The end of a robot joint needs a removable cover over its drive electronics. Heights are given below the cover's top face; the joint's side port defines 0°.

- It is glued, dust-tight, to a trim ring on a slanted plane: 10 mm down at 0° and 43 mm down at 180°, both 73 mm from the axis.
- The ring's outline must run on without a step. It is 146 mm across at 60 mm down, and curves in to 136 mm at the top.
- M3 threads in the housing: 61 mm from the axis at 45°, 135°, 225° and 315°. They start 22 mm down on the port side and 45 mm down on the other.
- The circuit board, 82 mm across, has its upper face 26 mm down; plugs and leads need 15 mm above it.
- A foam cord under the ring must be squeezed all round against sanding dust.
- Knocks from doors and hands; no structural load.
- 80 a year.

Only looks, dust and knocks matter here, and 80 a year won't pay for a mould. The cap is resin printed and painted. Printing also spares the lugs, notches and long screw holes their draft; the slanted rim and the inward curve would leave a mould freely anyway.

The wall is 2.5 mm. The roof is 3 mm thick at its edge and 2 mm inside a shallow 118 mm recess in the top face. That leaves about 23 mm above the board.

Four solid lugs, 8 mm wide, run from the rim up to the screw heads. They carry the clamping force straight to the ring, so the thin shell isn't bent when the cord is squeezed. The 3.4 mm holes run parallel to the joint's axis, although the rim is slanted, so every screw goes in from the top.

The heads sit in notches 5 mm below the top face, open to the outside, where they catch no sleeve. A 4 mm radius rounds the top edge.

CAD program (build123d, mm):

```python
"""Shoulder cap."""

import math
from collections import defaultdict, namedtuple
from dataclasses import dataclass
from build123d import *

AIR_THREAD, PIPE_THREAD = 9.7, 42  # ISO 7 R 1/8, and G 1 1/4
PITCH = {2: 0.4, 2.5: 0.45, 3: 0.5, 4: 0.7, 5: 0.8, 6: 1, 8: 1.25, AIR_THREAD: 0.907, 10: 1.5, 12: 1.75, 20: 1.5, 25: 1.5, PIPE_THREAD: 2.309, 50: 1.5}
CLEAR = {2.5: 2.9, 3: 3.4, 4: 4.5, 5: 5.5, 6: 6.6, 8: 9, 10: 11}
SUNK_BELOW = 0.25  # countersunk heads lie this far under the surface
BEARINGS = {"6805": (25, 37, 7, 28.8), "6803": (17, 26, 5, 19.9), "6001": (12, 28, 8, 17.1)}  # bore, outside, width, over the inner ring
SNAP = 1
SEAL_SECTION = 2.5
Coupling = namedtuple("Coupling", "d neck seat bore band length screw screw_length count")
LARGE_PORT = Coupling(138, 136, 124, 108, 14, 14, 5, 12, 10)  # spigots and screws
Kit = namedtuple("Kit", "name bearing tube tube_wall tube_seal tube_bush end flats rotor_seat plate solenoid solenoid_length stud pin pin_r star spoke clutch disc spring "
                        "ring ring_poles output_ring output_sensor_r board post post_r wire bush lead_angle power_plugs pole_pitches roof")
BIG_KIT = Kit("Arm", "6805", tube=16, tube_wall=1, tube_seal=22, tube_bush=(18, 10), end=23, flats=21, rotor_seat=30, plate=4,
              solenoid=14, solenoid_length=11, stud=6, pin=4, pin_r=29, star=2, spoke=(8, 3), clutch=35, disc=1.5, spring=3,
              ring=41, ring_poles=28, output_ring=28, output_sensor_r=13.25,
              board=82, post=3, post_r=37, wire=2.5, bush=6.5, lead_angle=90, power_plugs=(38, 16), pole_pitches=(11, 11), roof=3)
STAR_GAP = 1
FACING = 0.5
CLUTCH_SHIM = 0.5
ENCODER = 6
ENCODER_HUB = 2
CAP_WALL = 2.5
TRIM_WIDTHS = (3, 9)
LUG_DEPTH = 12
LUG_WIDTH = 8


@dataclass(eq=False)
class JointSize:
    """One size of joint. Its z runs from the housing's output end to the cap, its x toward the side port."""

    name: str
    d: float  # barrel
    wall: float
    centre: float  # height of the side port's axis
    top: float
    crown: float  # across the cap's rim
    crown_length: float
    disc: float  # across the cap's face
    rim: tuple  # the slanted rim lies this far under the top: at the port, opposite it
    blend: float
    shoulder: float  # from the axis to the port's shoulder
    port: Coupling
    output: Coupling
    gap: float  # width of the dark sealing ring
    track: float  # on which the joint's lip seal runs
    cap_r: float
    cap_angles: tuple
    cap_seat: float
    gear: int  # catalogue size of the strain wave gear
    ratio: int
    gear_z: float
    gear_d: float
    gear_flange: float
    nose_d: float
    nose_length: float
    hub_d: float
    spline_d: float
    pilot_d: float
    tilting: float  # what the output bearing may carry, N m
    gear_screws: tuple  # thread, length, circle, count
    head_z: float  # where their heads bear
    output_screws: tuple
    ledge: float
    ledge_d: float
    case_d: float
    stator_d: float
    rotor_d: float
    stack: float
    winding: float
    slip: float  # torque at which the brake's clutch slips, N m: twice what holds the payload, and under the gear's momentary limit
    kit: Kit
    board: str

    def __post_init__(self):
        self.journal, self.seat, self.width, self.inner_ring = BEARINGS[self.kit.bearing]
        self.race_top = self.gear_z + self.nose_length / 2
        self.gear_top = self.gear_z + self.nose_length + self.gear_flange
        self.cam_z = self.gear_top - self.gear_flange
        self.ledge_z = self.gear_top + self.kit.plate
        self.spring_z = self.gear_top + 3.5
        self.front_z = self.spring_z + 1
        self.floor_z = self.spring_z + self.width
        self.stator_z = self.floor_z + 1 + self.winding
        self.case_top = self.stator_z + self.stack + self.winding + 3
        self.lead_z = self.stator_z + self.stack + 2.5
        self.rear_z = self.case_top - 2
        self.rear_top = self.rear_z + self.width
        self.shield_top = self.case_top + self.kit.plate
        self.star_z = self.shield_top + self.kit.solenoid_length + STAR_GAP
        self.clutch_z = self.star_z - FACING - 2 * self.kit.disc - self.kit.spring - CLUTCH_SHIM
        self.encoder_z = self.star_z + self.kit.star + FACING + self.kit.disc + SNAP
        self.shaft_top = self.encoder_z + ENCODER_HUB
        self.board_z = self.encoder_z + ENCODER + 2
        self.cup_z = -self.gap - self.output.band
        self.seal_d = self.track + 2 * SEAL_SECTION


LARGE = JointSize(
    "Shoulder", d=146, wall=4.5, centre=85, top=173, crown=136, crown_length=60, disc=118, rim=(13, 52), blend=4.5, shoulder=78, port=LARGE_PORT, output=LARGE_PORT,
    gap=4, track=135, cap_r=61, cap_angles=(45, 135, 225, 315), cap_seat=5,
    gear=32, ratio=120, gear_z=6, gear_d=138, gear_flange=12, nose_d=113, nose_length=45, hub_d=106, spline_d=81, pilot_d=90, tilting=580,
    gear_screws=(6, 65, 125, 12), head_z=15, output_screws=(8, 25, 70, 8), ledge=14, ledge_d=110,
    case_d=100, stator_d=85, rotor_d=52, stack=27, winding=6, slip=5.0, kit=BIG_KIT, board="Arm drive board")
DOWN = (0, 0, -1)
UNDER = (Align.CENTER, Align.CENTER, Align.MAX)
Drilling = namedtuple("Drilling", "at way d depth kind sink fine", defaults=("", 0, 0))


def polar(r, angle, z=0):
    return (r * math.cos(math.radians(angle)), r * math.sin(math.radians(angle)), z)


def through(spots, way, thread, depth, sunk=0):
    return [Drilling(at, way, CLEAR[thread], depth + 0.5, "", sunk and sunk * thread + 2 * SUNK_BELOW) for at in spots]


def drill(holes):
    """Cuts drilled, tapped and countersunk holes into the part that is being built."""
    kinds = defaultdict(list)
    for hole in holes:
        kinds[hole[2:]].append(Plane(hole.at, z_dir=hole.way))
    for (d, depth, kind, sink, fine), mouths in kinds.items():
        pitch = fine or PITCH[d] if kind == "tap" else 0
        core, deep = d - pitch, depth + 2 * pitch
        mouth = [(0, -0.2), (sink / 2 + 0.2, -0.2), (d / 2, (sink - d) / 2)] if sink else [(0, 0), (d / 2, 0)]
        runout = [(core / 2, depth), (core / 2, deep)] if kind == "tap" else []
        tool = Solid.revolve(half_section([*mouth, (d / 2, depth), *runout, (0, deep + 0.3 * core)]).face(), 360, Axis.Z)
        with Locations(*mouths):
            add(tool, rotation=(0, 0, 45), mode=Mode.SUBTRACT)


def corners(profile):
    """A turned profile of (r, z, chamfer, radius of the arc that leads there), with its chamfers worked out: (r, z, radius)."""
    points = []
    for before, (r, z, *more), after in zip([profile[-1], *profile], profile, [*profile[1:], profile[0]]):
        edge, radius = (*more, 0, 0)[:2]
        for other in (before, after) if edge else ():
            share = edge / math.dist((r, z), other[:2])
            points.append((r + (other[0] - r) * share, z + (other[1] - z) * share, 0))
        if not edge:
            points.append((r, z, radius))
    return points


def half_section(profile):
    """The sketch of a turned profile, to revolve about z."""
    points = corners(profile)
    with BuildSketch(Plane.XZ) as sketch:
        with BuildLine():
            for (r0, z0, _), (r1, z1, radius) in zip(points, [*points[1:], points[0]]):
                RadiusArc((r0, z0), (r1, z1), radius) if radius else Line((r0, z0), (r1, z1))
        make_face()
    return sketch.sketch


def rounded(plane, width, height, radius, at=(0, 0)):
    with BuildSketch(plane) as sketch:
        with Locations(at):
            RectangleRounded(width, height, radius)
    return sketch.sketch


def barrel_section(j, wall=0, low=0, past=0):
    """Half the barrel's outline: straight, then drawn in toward the crown."""
    r, top = j.d / 2 - wall, j.top - wall + past
    with BuildSketch(Plane.XZ.rotated((0, 0, 180))) as sketch:
        with BuildLine():
            Polyline((j.crown / 2 - wall, top), (0, top), (0, low), (r, low), (r, j.top - j.crown_length))
            TangentArc((r, j.top - j.crown_length), (j.crown / 2 - wall, top), tangent=(0, 1))
        make_face()
    return sketch.sketch


def rim_plane(j, lift=(0, 0)):
    """The slanted plane on which the housing ends; lifted by the trim ring's widths, the one on which the cap begins."""
    near, far = (j.top - under + up for under, up in zip(j.rim, lift))
    return Plane((0, 0, (near + far) / 2), x_dir=(j.d, 0, near - far), z_dir=(far - near, 0, j.d))


def cap_spots(j):
    """Where the cap's screws cross the housing's rim."""
    rim = rim_plane(j)
    return [polar(j.cap_r, a, rim.origin.Z + polar(j.cap_r, a)[0] * rim.x_dir.Z / rim.x_dir.X) for a in j.cap_angles]


def leave_lugs(j):
    """Takes the lugs for the cap's screws out of a room."""
    for angle, (_, _, z) in zip(j.cap_angles, cap_spots(j)):
        plane = Plane((0, 0, z - LUG_DEPTH), x_dir=polar(1, angle))
        extrude(rounded(plane, 20, LUG_WIDTH, LUG_WIDTH / 2 - 0.5, (j.cap_r - LUG_WIDTH / 2 + 10, 0)), j.top, mode=Mode.SUBTRACT)


def cover_room(j, wall):
    with BuildPart() as room:
        revolve(barrel_section(j, wall, past=CAP_WALL - j.kit.roof), Axis.Z)
        leave_lugs(j)
    return room.part


j = LARGE

with BuildPart() as part:
    revolve(barrel_section(j), Axis.Z)
    fillet(part.edges().sort_by(Axis.Z)[-1], 4)
    split(bisect_by=rim_plane(j, TRIM_WIDTHS))
    add(cover_room(j, CAP_WALL), mode=Mode.SUBTRACT)
    with Locations((0, 0, j.top)):
        Cone(j.disc / 2 - 1, j.disc / 2, 1, align=UNDER, mode=Mode.SUBTRACT)
    for angle in j.cap_angles:  # the screws' heads lie in notches of the rim
        extrude(rounded(Plane((0, 0, j.top - j.cap_seat), x_dir=polar(1, angle)), 16, 6.2, 3, (j.cap_r + 4.9, 0)), j.cap_seat, mode=Mode.SUBTRACT)
    drill(through([polar(j.cap_r, a, j.top) for a in j.cap_angles], DOWN, 3, j.crown_length))

result = part.part
```
